- Carries a crawler's pivot and two drive actuators on the robot's side. 8 a year, for mirrored corners.
- Datum: pivot axis; x to the robot's middle, y up.
- Pivot bush 129.9 across, 14 deep, from outside at (0, 0).
- Actuators from the frame side at (0, 0) and (0, 313): pilots 130 x 4, six M10 on 160, the first at 90° and 0°.
- Frame: M12 at y 205, x -123, -41, 41, 123, 205, through spacers with 17.8 x 5 pilots; M12 at y 390, x -120, 155, 200; 10 mm dowels at (170, 250), (-120, 410).
- Chain tensioners: M12 at (±55, 135), sliding 30 outward, 4 inward.
- Guard: M8 at (±76, -76), (±105, -28).
- A 4 mm case and 8 mm end shields outside it end at x -148 and 234; M8 at y 60, 250, 355.
- Top cover: M5 at x -77, 163; deck at y 445.
- Pivot load 21 kN, 11 of it chain; seawater.

The bush and the track actuator's pilot meet on one axis from opposite sides. I let them share one 130 mm bore: 14 mm of bush and 4 mm of pilot fit in a 20 mm plate with 2 mm between them. The pivot's 21 kN then presses on 130 x 14 mm, about 12 MPa, so 6061-T6 is ample.

Case and shields take 12 mm at each side, which puts the plate's edges at x -136 and 222. The 20 mm edge also has room for M8 threads, made for up to 15 mm of engagement.

Every main hole goes right through, and the 18 mm spacer recesses are cut in both faces. One plate turned over therefore serves the mirrored corner.

The outline is cut by laser. Both bores, the holes and the tensioner slots are then finished in one set-up, because the 313 mm between the axes sets how the chain runs.

The model, in FreeCAD:

```python
"""Bracket inner plate."""

import FreeCAD as App
import Part
from FreeCAD import Vector
from math import atan2, ceil, cos, radians, sin, tan

UP = Vector(0, 0, 1)
DOWN = Vector(0, 0, -1)
FORE = Vector(1, 0, 0)
AFT = Vector(-1, 0, 0)
LEFT = Vector(0, 1, 0)
BOTH = (1, -1)


def polar(radius, angle):
    return radius * cos(radians(angle)), radius * sin(radians(angle))


def ring(circle, count, start=0):
    """Places on a bolt circle."""
    return [polar(circle / 2, start + 360 * k / count) for k in range(count)]


def grid(xs, ys):
    return [(x, y) for x in xs for y in ys]


def pair(size, middle=0):
    return middle + size, middle - size


def level(spots, z):
    return [Vector(x, y, z) for x, y in spots]


def pitch_radius(pitch, teeth):
    return pitch / 2 / sin(radians(180 / teeth))


PITCH = {3: 0.5, 4: 0.7, 5: 0.8, 6: 1, 8: 1.25, 10: 1.5, 12: 1.75, 16: 2, 20: 2.5}
CLEAR = {3: 3.4, 4: 4.5, 5: 5.5, 6: 6.6, 8: 9, 10: 11, 12: 13.5}
DOWEL_PLAY = 0.1
BRACKET_OUT = 148
BRACKET_IN = 234
BRACKET_TOP = 426
BRACKET_KNEE = 22
BRACKET_TOE = 125
BRACKET_T, BRACKET_END_T, TOE_HALF = 20, 8, 70
CASE_T = 4  # it closes the bracket below and behind both ends
BRACKET_MID = (BRACKET_IN - BRACKET_OUT) / 2
END_BOLTS = (60, 250, 355)
TIE_BOLTS = grid(range(-123, 206, 82), [205])  # each run of the chain passes between two of their spacers, over the tensioners' whole travel
TOP_BOLTS = grid((-120, 155, 200), [390])
DOWELS, DOWEL_D = [(170, 250), (-120, 410)], 10
DOWEL_FIT = DOWEL_D + DOWEL_PLAY
SPACER_PILOT = 18
SPACER_PILOT_L = 5
COVER_BOLTS = pair(120)
DRIVE_RISE = 313  # from the flipper axis to the pinion
CHAIN_PITCH = 31.75
CHAIN_ROLLER = 19.05
PINION_TEETH = 11
WHEEL_TEETH = 21
TENSIONER_Y, TENSIONER_TRAVEL, TENSIONER_SLACK_OFF, TENSIONER_NOSE = 135, 30, 4, 20  # one on each run; they take up 1 % of stretch
PINION_R, WHEEL_R = pitch_radius(CHAIN_PITCH, PINION_TEETH), pitch_radius(CHAIN_PITCH, WHEEL_TEETH)
PIVOT_BUSH_D = 130
GUARD_BOLTS = [*grid(pair(76), [-76]), *grid(pair(105), [-28])]
DRIVE_PILOT = 130
DRIVE_MOUNT_BOLTS = ring(160, 6)


def drill(shape, points, out, d, depth):
    """Holes from points on a face that looks along out."""
    return shape.cut([Part.makeCylinder(d / 2, depth, point, -out) for point in points])


def tap(shape, points, out, size, engaged):
    """Blind threads for screws that go in so far: the tap runs 1.5 pitches further, the drill two more."""
    thread = ceil(engaged + 1.5 * PITCH[size])
    shape = drill(shape, points, out, size, thread)
    return drill(shape, points, out, round(size - PITCH[size] + 0.01, 1), thread + 2 * PITCH[size])


BRACKET_EDGES = -BRACKET_OUT + BRACKET_END_T + CASE_T, BRACKET_IN - BRACKET_END_T - CASE_T
WHEEL_PINS = [polar(WHEEL_R, -90 + 360 * k / WHEEL_TEETH) for k in range(7)]  # of the chain, on its +x side
PINION_PINS = [(x, DRIVE_RISE + y) for x, y in (polar(PINION_R, 90 - 360 * k / PINION_TEETH) for k in (2, 1, 0))]
RUN_LEAN = atan2(WHEEL_PINS[-1][0] - PINION_PINS[0][0], PINION_PINS[0][1] - WHEEL_PINS[-1][1])
TENSIONER_X = WHEEL_PINS[-1][0] - (TENSIONER_Y - WHEEL_PINS[-1][1]) * tan(RUN_LEAN) - (TENSIONER_NOSE + CHAIN_ROLLER / 2 + 0.1) / cos(RUN_LEAN)


def take_up_slot(width, out, back):
    """For a bolt on the origin that slides along x."""
    r = width / 2
    a, b = Vector(-back, -r, 0), Vector(out, -r, 0)
    c, d = Vector(out, r, 0), Vector(-back, r, 0)
    sides = [
        Part.LineSegment(a, b),
        Part.Arc(b, Vector(out + r, 0, 0), c),
        Part.LineSegment(c, d),
        Part.Arc(d, Vector(-back - r, 0, 0), a),
    ]
    return Part.Face(Part.Wire([side.toShape() for side in sides]))


def bracket_corners():
    """Down a plate's outer edge, under its toe and up its inner edge."""
    outer, inner = BRACKET_EDGES
    return [(outer, BRACKET_TOP), (outer, -BRACKET_TOE - TOE_HALF - outer), (-TOE_HALF, -BRACKET_TOE), (TOE_HALF, -BRACKET_TOE), (inner, BRACKET_KNEE), (inner, BRACKET_TOP)]


def bracket_plate():
    """What the inner and the outer plate share. The bolt holes in its faces go through, the spacer recesses are in both faces and the blind edge threads lie at mid-thickness, so a plate serves either hand."""
    outer, inner = BRACKET_EDGES
    corners = level(bracket_corners(), 0)
    plate = Part.Face(Part.makePolygon(corners + corners[:1])).extrude(UP * BRACKET_T)
    bends = [e for e in plate.Edges if e.BoundBox.ZLength > BRACKET_T / 2 and e.CenterOfMass.y < BRACKET_TOP - 1]
    plate = plate.makeFillet(20, bends)

    plate = drill(plate, [Vector(0, 0, BRACKET_T)], UP, PIVOT_BUSH_D, BRACKET_T)
    plate = drill(plate, level(TIE_BOLTS, BRACKET_T), UP, CLEAR[12], BRACKET_T)
    slot = take_up_slot(CLEAR[12], TENSIONER_TRAVEL, TENSIONER_SLACK_OFF).extrude(UP * BRACKET_T)
    for side in BOTH:
        turned = slot.rotated(Vector(0, 0, 0), UP, 90 - 90 * side)
        plate = plate.cut(turned.translated(Vector(side * TENSIONER_X, TENSIONER_Y, 0)))

    for z, out in ((0, DOWN), (BRACKET_T, UP)):
        plate = drill(plate, level(TIE_BOLTS, z), out, SPACER_PILOT, SPACER_PILOT_L + 0.5)
    plate = tap(plate, [Vector(outer, y, BRACKET_T / 2) for y in END_BOLTS], AFT, 8, 15)
    plate = tap(plate, [Vector(inner, y, BRACKET_T / 2) for y in END_BOLTS], FORE, 8, 15)
    return tap(plate, [Vector(BRACKET_MID + x, BRACKET_TOP, BRACKET_T / 2) for x in COVER_BOLTS], LEFT, 5, 10)


def actuator_places(hand):
    """Track and flipper actuator on the inner plate: one connector points up, the other to the robot's middle."""
    return (
        App.Placement(Vector(0, 0, 0), App.Rotation(UP, 90)),
        App.Placement(Vector(0, DRIVE_RISE, 0), App.Rotation(UP, 90 - 90 * hand)),
    )


def mount_bolts(hand):
    points = [place.multVec(Vector(x, y, 0)) for place in actuator_places(hand) for x, y in DRIVE_MOUNT_BOLTS]
    return [(point.x, point.y) for point in points]


plate = bracket_plate()
for spots, d in (([(0, DRIVE_RISE)], DRIVE_PILOT), (mount_bolts(1), CLEAR[10]), (GUARD_BOLTS, CLEAR[8]), (TOP_BOLTS, CLEAR[12]), (DOWELS, DOWEL_FIT)):
    plate = drill(plate, level(spots, BRACKET_T), UP, d, BRACKET_T)

result = plate.removeSplitter()
Part.show(result)
```
